The tail of a spraying drone needs a cover over the frame's end and round the battery; 1,200 a year, in the maker's blue.

Datum: the frame's end face, on the centre line, level with the frame's top. Distances run aft and up.

The battery is lifted in and out from above, often in gloves. It fills 6 to 153 aft and 123 to either side, with the front right corner, seen facing forward, cut off by 20, and its top is at +54.5, with a handle up to +68.5. The tank's back is 125 forward, and the side toward it may stay open. M4 threads wait at 8 aft, 136 to either side, at height 0, in hinge castings that rise further out. A tub closes the underside; behind 57 aft its rim is at -22.5.

It sees strong sun, rotor wash, pesticide and a daily hose. Nothing rests on it, but it gets knocked when batteries are changed.

Sun and blue colour settle the plastic: ASA keeps its colour outdoors without paint. It is injection-moulded with a 2.5 mm wall.

The shape is a U round the battery, open for about 210 mm toward the tank. The well follows the battery's outline, cut corner included, with about 2 mm all round, so the pack drops in freely and only one way round. The roof slopes down toward the tail and the sides, which sheds water.

The rim steps: it lies on the frame's top near the castings, then drops 22.5 mm behind them to meet the tub. A low hump on each side covers the inner part of a hinge casting.

Each M4 screw stands in a well with a 2.5 mm floor, 8.5 mm across at the bottom for its 7 mm head. The outer walls have 1.5° of draft and the humps 3°. The opening's edges lean 3.5°, since the mould's halves shut against each other there.

CAD program (CadQuery, mm):

```python
"""Rear cover. X runs aft, Y to the right and Z up; the datum on the frame's end lies at (280, 0, 767.5)."""

from math import radians, tan
import cadquery as cq

SHUT_OFF = 3.5  # the lean of a notch's edges, along which the mould's halves shut
FRAME_Z = 740  # middle of the side beams
BEAM_H = 55
FRAME_TOP = FRAME_Z + BEAM_H / 2
COLUMN = (288, 136)  # a column in each bracket takes the covers' screws
COVER_WALL, COVER_RIM, COVER_STEP, REAR_Y, REAR_OPEN = 2.5, 745, 329, 139, 107
BATTERY_X = (286, 433)
BATTERY_Y = 123
BATTERY_KEY = 20
SIDES = (-1, 1)


def faceted(plan, z0, z1, draft, slopes, r, wall=0):
    """A plan drawn from z0 to z1, cut by slopes (point, outward normal), its edges rounded; with wall, the room inside it."""
    core = (
        cq.Workplane("XY", origin=(0, 0, z0 - 0.5))
        .polyline(plan)
        .close()
        .offset2D(-r, "intersection")
        .extrude(z1 - r - (z0 - 0.5), taper=draft)
    )
    for point, normal in slopes:
        plane = cq.Plane(origin=point, normal=normal)
        core = core.cut(cq.Workplane(plane).workplane(offset=-r).rect(2000, 2000).extrude(1000))
    return core.solids().shell(r - wall).union(core)


def below_rim():
    """All that lies under a cover's rim, which steps up over the frame."""
    return (
        cq.Workplane("XZ")
        .polyline([
            (100, 400),
            (600, 400),
            (600, COVER_RIM),
            (COVER_STEP + 3, COVER_RIM),
            (COVER_STEP, FRAME_TOP),
            (100, FRAME_TOP),
        ])
        .close()
        .extrude(400, both=True)
    )


def screw_well(side, inset):
    r, length = 13.5 / 2 - inset, 130
    at = cq.Vector(COLUMN[0], side * COLUMN[1], FRAME_TOP + inset)
    return cq.Workplane(obj=cq.Solid.makeCone(r, r + length * tan(radians(1)), length, at, cq.Vector(0, 0, 1)))


def rear_cover_body(wall=0):
    roof = [((246, 0, 802), (-1, 0, 0.45)), ((261, 0, 828), (0.065, 0, 1)), ((360, 0, 822), (0.2, 0, 1))]
    roof += [((0, s * (REAR_Y - 3), 805), (0, s, 0.42)) for s in SIDES]
    plan = [
        (244, -REAR_Y),
        (437, -REAR_Y),
        (448, -REAR_Y + 12),
        (448, REAR_Y - 12),
        (437, REAR_Y),
        (244, REAR_Y),
    ]
    bracket = [(240, 110), (324, 110), (324, 147), (290, 176), (252, 176), (240, 162)]
    main = faceted(plan, 735, 840, 1.5, roof, 5, wall)
    lug = faceted(bracket, 755, 801, 3, [((240, 0, 785), (-1, 0, 0.8))], 5, wall)
    return main.union(lug).union(lug.mirror("XZ"))


def battery_plan(play):
    (x0, x1), y, key = BATTERY_X, BATTERY_Y + play, BATTERY_KEY + 0.6 * play
    points = [(x0 - play, -y), (x1 + play, -y), (x1 + play, y), (x0 - play + key, y), (x0 - play, y - key)]
    return cq.Sketch().polygon([*points, points[0]]).vertices().fillet(5 + play).reset()


def battery_mouth():
    """The cover is a U round the battery, open toward the tank."""
    return [
        cq.Workplane("XY", origin=(0, 0, 790)).placeSketch(battery_plan(2.5)).extrude(60, taper=0.6),
        cq.Workplane("XY", origin=(275, 0, 760)).rect(90, 2 * REAR_OPEN).extrude(90, taper=SHUT_OFF),
    ]


part = rear_cover_body().cut(rear_cover_body(COVER_WALL))

well_limit = rear_cover_body(1)
for s in SIDES:
    part = part.union(screw_well(s, 0).intersect(well_limit))
for s in SIDES:
    part = part.cut(screw_well(s, COVER_WALL))

part = part.cut(
    cq.Workplane("XY", origin=(0, 0, FRAME_TOP - 1))
    .pushPoints([(COLUMN[0], s * COLUMN[1]) for s in SIDES])
    .circle(4.5 / 2)
    .extrude(5)
)

for opening in [below_rim(), *battery_mouth()]:
    part = part.cut(opening)

result = part
```
